Six wheels carry a 33 kg tracked mower on the lower runs of its two chains. Design one of them; we need 3,000 a year.

- The chain has 15.875 mm pitch and 10.16 mm rollers, with 9.65 mm between its inner plates. The plates are 14.73 mm high and 16.6 mm over the outside; the pins are 19.6 mm long.
- Brackets on the chain start 8.7 mm beyond the pin line, on the ground side. Their rivet heads stand 3 mm nearer to the pin line.
- The slack chain drops up to 6 mm away from the wheel and must not escape sideways.
- The wheel turns on two sealed bearings, 12 × 28 × 8 mm, with 8 mm between them, centred on the chain.
- On a hump two wheels may carry everything: 160 N each, and 80 N sideways on a 30 degree slope.
- Mud, grit and wet grass are normal.

At 3,000 a year a mould pays, and glass-filled PA6 needs no paint in wet soil. The profile follows the chain. A rib 8 mm wide and 60 mm in diameter runs on the rollers between the inner plates. The treads beside it are 2.3 mm lower, which matches the plates' edges.

Two flanges of 78 mm diameter reach 11 mm over the plates, so a chain that drops 6 mm is still held. They end about 2 mm short of the brackets' rivet heads. The gap between them widens from 20.8 to 23.2 mm, which clears the 19.6 mm pins and lets the mould's slides out.

A 3 mm web with six 2.2 mm ribs on each side joins hub and rim. Two thick places remain: the rim is 4.9 mm deep under the 8 mm wide rib, and the hub is 4.4 mm thick at the shoulder between the bearings, while the other walls are about 3 mm or less. The mould must be gated and packed for these two, or they sink and hide voids. Walls have 1 degree of draft, and the pocket roots are rounded to 0.8 mm. The bearing seats are bored to 27.91 mm after moulding for a press fit, with a shoulder between them.

The model, in build123d:

```python
"""Road wheel."""

import math
from build123d import *

ROAD_R, ROAD_RIBS = 30, 6
WHEEL_W, WHEEL_RIB, WHEEL_STEP = 24, 8, 2.3  # width of a hub; the road wheel's rib between the chain's plates
FLANGE_R, FLANGE_W, FLANGE_GAP = 39, 27, (20.8, 23.2)  # its flanges reach 11 over the plates, which sag 6: the gap at root and tip
WHEEL_RIM, WHEEL_WEB, RIB_T = 2.2, 3, 2.2  # walls
ROOT_R, DRAFT = 0.8, 1  # the roots of webs, ribs and flanges are rounded with a third of their wall
WHEEL_HUB, WHEEL_SEAT, WHEEL_LAND = 34, 27.91, 25.5  # outside of the hub; press seats; the shoulder between them
WHEEL_BEARING = (12, 17.1, 28, 8)  # 6001-2RS: bore, inner ring, outside, width
SPACER_L = WHEEL_W - 2 * WHEEL_BEARING[3]


def rounded(*corners):
    """An outline through corners (x, y) or (x, y, radius)."""
    with BuildSketch() as outline:
        Polygon(*[c[:2] for c in corners], align=None)
        for x, y, r in (c for c in corners if len(c) == 3):
            fillet(outline.vertices().sort_by_distance((x, y))[0], r)
    face = outline.face()
    return face if face.normal_at().Z > 0 else -face


def half_section(*corners):
    """Corners (radius, z) of a round piece, to be revolved about z."""
    return Plane.XZ * rounded(*corners)


def drafted(depth):
    return depth * math.tan(math.radians(DRAFT))


def wheel_hub(bore):
    """Corners of a moulded wheel's half section, from the web over the hub and the bearing's seat to the middle plane."""
    h, web, seat = WHEEL_W / 2, WHEEL_WEB / 2, SPACER_L / 2
    return [(WHEEL_HUB / 2 + drafted(h - web), web), (WHEEL_HUB / 2, h), (bore / 2 + 0.5, h), (bore / 2, h - 0.5), (bore / 2, seat), (WHEEL_LAND / 2 + 0.1, seat), (WHEEL_LAND / 2, 0)]


def wheel_rib(rim):
    """Half a rib along x, from the hub into the rim."""
    high = WHEEL_W / 2 - 2
    with BuildPart() as rib:
        with BuildSketch(Plane.YZ.offset(WHEEL_HUB / 2 - 1)):
            Polygon((-RIB_T / 2, 0), (RIB_T / 2, 0), (RIB_T / 2 - drafted(high), high), (drafted(high) - RIB_T / 2, high), align=None)
        extrude(amount=rim - WHEEL_HUB / 2 + 2)
    return rib.part


def pocket_corners(wheel):
    """The inside edges of the pockets between a wheel's ribs: all that start on its web."""
    return [edge for edge in wheel.edges() if any(abs(v.Z - WHEEL_WEB / 2) < 0.01 for v in edge.vertices())]


ROAD_TREAD = ROAD_R - WHEEL_STEP
bore = WHEEL_SEAT

h, web, inside = FLANGE_W / 2, WHEEL_WEB / 2, ROAD_TREAD - WHEEL_RIM - 0.4
with BuildPart() as wheel:
    revolve(half_section((ROAD_R, 0), (ROAD_R, WHEEL_RIB / 2 - 0.5), (ROAD_R - 0.5, WHEEL_RIB / 2), (ROAD_TREAD, WHEEL_RIB / 2 + 0.3, ROOT_R), (ROAD_TREAD, FLANGE_GAP[0] / 2, ROOT_R),
                         (FLANGE_R, FLANGE_GAP[1] / 2), (FLANGE_R, h), (inside + drafted(h - web), h), (inside, web), *wheel_hub(bore)), Axis.Z)
    with PolarLocations(0, ROAD_RIBS):
        add(wheel_rib(inside))
    fillet(pocket_corners(wheel), ROOT_R)
    mirror(about=Plane.XY)

result = wheel.part
```
